Robots clip door frames with their front corners, so the nose's right corner, as seen from the front, gets a pad to take the scrapes. Measure x toward that side from the robot's centreline, y to the rear from a line 25 mm behind the drive wheels' axle and z from the floor. The painted ABS nose is bowed at 700 mm radius, leans back 4.4 degrees and turns into the flank through a 42 mm corner. Its crown, carried down to the floor, lies at y = -371; level with the crown the flank is at x = 229, and it widens by 1.2 degrees toward the rear. A camera slot 20 mm high, centred at z = 85, ends at x = 104; the pad should cover that end but leave x below 90 free. The nose's skin stops at y = -183. Nothing may stand more than 4 mm off it, because a contact strip below must touch first. Knocks reach 100 N. Annual quantity: 200.

The pad is a curved strip that follows bow, corner and flank, all leaning with the nose. Printed PA12 gives that shape without a tool and is tough enough for scrapes; it is painted and bonded on.

It is 2.5 mm thick, inside the 4 mm limit. Its height of 26 mm, centred at z = 85, is 6 mm more than the slot's. It starts at x = 96 and laps the slot's last 8 mm at mid-height, then runs round the corner to y = -246. The pad's round tip meets the slot's round end, so the slot is fully closed only from x = 99.2 outward; up to there a sliver stays open above and below the tip.

Both ends are round, and the outer edges have a 1.5 mm radius, so a door frame slides off and doesn't catch an edge and peel the pad.

The model, in CadQuery:

```python
"""Right corner pad."""

from math import cos, radians, sin, tan
import cadquery as cq

FRONT_Y, FRONT_LEAN, BOW_R, CORNER_R = -371, 4.4, 700, 42  # the front's crown at floor level; it leans back
FLANK_X, FLANK_TAPER = 229, 1.2  # the flanks widen toward the rear
PAD_Z = 85
PAD_H = 26
PAD_X = 96
PAD_Y = -246
PAD_T = 2.5
FRONT = cq.Plane(
    origin=(0, FRONT_Y, 0),
    xDir=(1, 0, 0),
    normal=(0, sin(radians(FRONT_LEAN)), cos(radians(FRONT_LEAN))),
)


def flank_x(y, depth):
    return FLANK_X + y * tan(radians(FLANK_TAPER)) - depth / cos(radians(FLANK_TAPER))


def plan(depth, length):
    """The body seen from above: bowed front, round corners and tapered flanks, its crown at y = 0."""
    front, rear = flank_x(-60, depth), flank_x(length, depth)
    return (
        cq.Sketch()
        .push([(0, BOW_R)])
        .circle(BOW_R - depth)
        .reset()
        .polygon([(-front, -60), (front, -60), (rear, length), (-rear, length), (-front, -60)], mode="i")
        .reset()
        .vertices("<Y")
        .fillet(CORNER_R - depth)
        .reset()
    )


def make_right_corner_pad():
    outer = cq.Workplane(FRONT).workplane(offset=30).placeSketch(plan(-PAD_T, 200)).extrude(110)
    inner = cq.Workplane(FRONT).workplane(offset=20).placeSketch(plan(0, 210)).extrude(130)
    front_slot = cq.Workplane("XZ", origin=(PAD_X + 100, -200, PAD_Z)).slot2D(200, PAD_H).extrude(200)
    side_slot = cq.Workplane("YZ", origin=(0, PAD_Y - 100, PAD_Z)).slot2D(200, PAD_H + 0.4).extrude(300)
    pad = outer.cut(inner).intersect(front_slot.intersect(side_slot))

    skin = outer.val().Shells()[0]

    def on_rim(edge):
        """The edge bounds the pad's outer skin, and is not a seam between front, corner and flank."""
        middle = cq.Vertex.makeVertex(*edge.positionAt(0.5).toTuple())
        return skin.distance(middle) < 0.01 and abs(edge.tangentAt(0.25).z) < 0.9

    return pad.edges().filter(on_rim).fillet(1.5)


result = make_right_corner_pad()
```
